Each wheel arm of an indoor serving robot swings up to 11 degrees either way on a pin held between two cast cheeks. The cheeks have 10 mm bores and measure 50.0 mm over their outer faces at one pivot and 49.5 mm at the other; the arm between them turns on two dry plastic bushes of 10.04 mm bore. At the 50.0 mm pivot a wheel spins 4.8 mm outboard of the outer cheek, while the inboard side is open. The pin goes in from outboard before the wheel is fitted, and must come out again for service. At worst the outer cheek takes 700 N, with the nearest bush centred 9 mm from the cheek's middle. We need 32,000 a year, all alike.

The pin has to carry 700 N, run dry in plastic and stay within 4.8 mm on the wheel's side.

- **Material:** stainless 303 turns freely from bar and needs no plating that could wear the bushes.
- **Diameter:** 9.96 mm slides into the 10 mm bores. Bending is 700 N × 9 mm / 97 mm³ = 65 MPa, well below this steel's yield.
- **Head:** 15 mm across but only 3 mm thick, so more than 1 mm stays free beside the wheel, end play included.
- **Retention:** an 8 mm E-clip snaps into a groove on the open inboard side and comes off with a screwdriver. The groove starts 50.5 mm under the head, which leaves 0.5 mm of end play at one pivot and 1.0 mm at the other, so one pin serves both. It lies outside the cheeks, where the pin does not bend.
- **Tip:** a 0.8 mm chamfer leads it through both cheeks and the bushes.

CAD program (build123d, mm):

```python
"""Pivot pin. z = 0 is the face under the head."""

from build123d import *

PIN_D = 10
LUG_GAP = 36
LUG_T = 7
PIN_GRIP, PIN_HEAD, PIN_GROOVE = LUG_GAP + 2 * LUG_T + 0.5, (15, 3), (8, 1.05)
PIN_L = PIN_GRIP + PIN_GROOVE[1] + 2.5

r, g, head = PIN_D / 2 - 0.02, PIN_GROOVE[0] / 2, PIN_HEAD[0] / 2
with BuildPart() as pin:
    with BuildSketch(Plane.XZ):
        Polygon((0, -PIN_L), (r - 0.8, -PIN_L), (r, 0.8 - PIN_L), (r, -PIN_GRIP - PIN_GROOVE[1]), (g, -PIN_GRIP - PIN_GROOVE[1]), (g, -PIN_GRIP), (r, -PIN_GRIP), (r, 0), (head, 0), (head, PIN_HEAD[1]), (0, PIN_HEAD[1]), align=None)
    revolve(axis=Axis.Z)

result = pin.part
```
